Top and side skin of a palletizing robot's base, 200 a year, indoors, stepped on. Datum: front centre on the floor, x right, y back.

- Lies on rails at x = ±233, a column pad, and cross tubes at y = 130 and 620 that hold the cabinet screws' threads, all tops z = 193. Front cover's back y = 2; rear wing box takes it up to y = 1460. Pallets stand at x = 378 and -412.
- Levelling feet, reached from above past 44 mm rail holes: (±233, 45), (±233, 1380).
- Column screws M10: x ±183, y 755, 945, 1135. Belt access 110 x 300 at (0, 935).
- Cabinet screws M6: (±110, 130), (±110, 620).
- Cables: 60 mm at (-90, 400). Hoses: x -158 to -100, y 484 to 594 and 646 to 714.
- Tray, M4 threads: (±180, 1312). M5 earth stud: (40, 450).
- Each side, y 1338: sensor flange 97 x 96 centred at z 102, its cover on M4 threads 170 x 114 about z 92.

Rails and pad carry the column, so this piece only has to cover, close the sides and survive boots. One sheet of 2 mm DC01, laser cut and bent twice into a channel, does that without a seam on top.

It is 742 wide, which leaves 7 mm to the nearer pallet. The skirts end 6 mm above the floor, so an uneven floor doesn't lift the base off its feet.

The column's screws clamp straight through the sheet into the pad. Their holes are 13 mm and the cabinet's 8 mm, so the threads beneath set the positions and the sheet never fights them. The holes over the feet are 46 mm, 2 more than the rail's, for the same reason.

The side windows are 130 x 108 with 8 mm corners. The sensor's flange passes through them, and its cover's screws still find metal. All M4 threads are pressed-in nuts, since 2 mm is too thin to tap.

The part in FreeCAD (millimetres):

```python
"""Deck."""

import FreeCAD as App
import Part
from FreeCAD import Vector

BASE_W = 742
BASE_L = 1716
WING_L = 262
DECK_Z = 195
SKIRT_Z = 6
SKIN = 2
WING_Y, UNDER = BASE_L - WING_L, DECK_Z - SKIN
DECK_END = WING_Y + 3 * SKIN
RAIL_X = 233
CROSS_YS = (130, 620)
FOOT_YS = (45, 1380)
PLUG_HOLE = 44
SENSOR_Y = 1338
SENSOR_Z = 92
SENSOR_PLATE = (190, 132)
TRAY_Y = 1312
FLOOR_WAY = (-90, 400, 60)  # cables down through cabinet floor and deck
AIR_HOLES = [(-158, -100, 484, 594, 12), (-158, -100, 646, 714, 12)]  # hoses and drains down from the cabinet through the deck
FLOOR_SCREWS = [(x, y) for x in (-110, 110) for y in CROSS_YS]
SOLE_X = 183
SOLE_YS = (755, 945, 1135)
SOLE_WINDOW, SOLE_WINDOW_Y = (110, 300), 935  # in the column's sole plate and the deck, for the pulleys and a change of belt
UP = Vector(0, 0, 1)
RIGHT = Vector(1, 0, 0)
FORE = Vector(0, -1, 0)


def corners(w, l):
    return [(sx * w / 2, sy * l / 2) for sx, sy in ((1, 1), (-1, 1), (-1, -1), (1, -1))]


def edges_along(shape, way):
    return [e for e in shape.Edges if abs(e.tangentAt(e.FirstParameter).dot(way)) > 0.99]


def opening_in_deck(x0, x1, y0, y1, r):
    """A cutter through the deck's top, with rounded corners."""
    box = Part.makeBox(x1 - x0, y1 - y0, SKIN + 2, Vector(x0, y0, UNDER - 1))
    return box.makeFillet(r, edges_along(box, UP))


def bent_block(w, y0, y1, z0, z1, r):
    """A block across the deck, its two upper long edges rounded."""
    box = Part.makeBox(w, y1 - y0, z1 - z0, Vector(-w / 2, y0, z0))
    return box.makeFillet(r, [e for e in edges_along(box, FORE) if e.CenterOfMass.z > z1 - 1])


CLINCH = {4: (5.4, 7.9), 5: (6.4, 8.7)}

FEET = [(sx * RAIL_X, y) for y in FOOT_YS for sx in (-1, 1)]  # set and locked from above: the front ones under plugs, the rear ones under the tray
SOLE_SCREWS = [(sx * SOLE_X, y) for sx in (-1, 1) for y in SOLE_YS]
TRAY_SCREWS = [(x, TRAY_Y) for x in (-180, 180)]
DECK_EARTH = (40, 450)
SENSOR_SCREWS = corners(SENSOR_PLATE[0] - 20, SENSOR_PLATE[1] - 18)

# bent sheet, inside radius equal to its thickness
outside = bent_block(BASE_W, SKIN, DECK_END, SKIRT_Z, DECK_Z, 2 * SKIN)
inside = bent_block(BASE_W - 2 * SKIN, SKIN - 1, DECK_END + 1, SKIRT_Z - 1, UNDER, SKIN)
deck = outside.cut(inside)

# sensor windows and nuts, across both skirts
window = Part.makeBox(BASE_W + 2, 130, 108, Vector(-BASE_W / 2 - 1, SENSOR_Y - 130 / 2, SENSOR_Z + 8 - 108 / 2))
cutters = [window.makeFillet(8, edges_along(window, RIGHT))]
for y, z in SENSOR_SCREWS:
    start = Vector(-BASE_W / 2 - 1, SENSOR_Y + y, SENSOR_Z + z)
    cutters.append(Part.makeCylinder(CLINCH[4][0] / 2, BASE_W + 2, start, RIGHT))

# openings in the top
w, l = SOLE_WINDOW
cutters.append(opening_in_deck(-w / 2, w / 2, SOLE_WINDOW_Y - l / 2, SOLE_WINDOW_Y + l / 2, 20))
for opening in AIR_HOLES:
    cutters.append(opening_in_deck(*opening))

# round holes in the top
for d, places in (
    (PLUG_HOLE + 2, FEET),
    (FLOOR_WAY[2], [FLOOR_WAY[:2]]),
    (5, [DECK_EARTH]),
    (CLINCH[4][0], TRAY_SCREWS),
    (8, FLOOR_SCREWS),
    (13, SOLE_SCREWS),
):
    for x, y in places:
        cutters.append(Part.makeCylinder(d / 2, SKIN + 2, Vector(x, y, UNDER - 1)))

deck = deck.cut(cutters)

result = deck
Part.show(result)
```
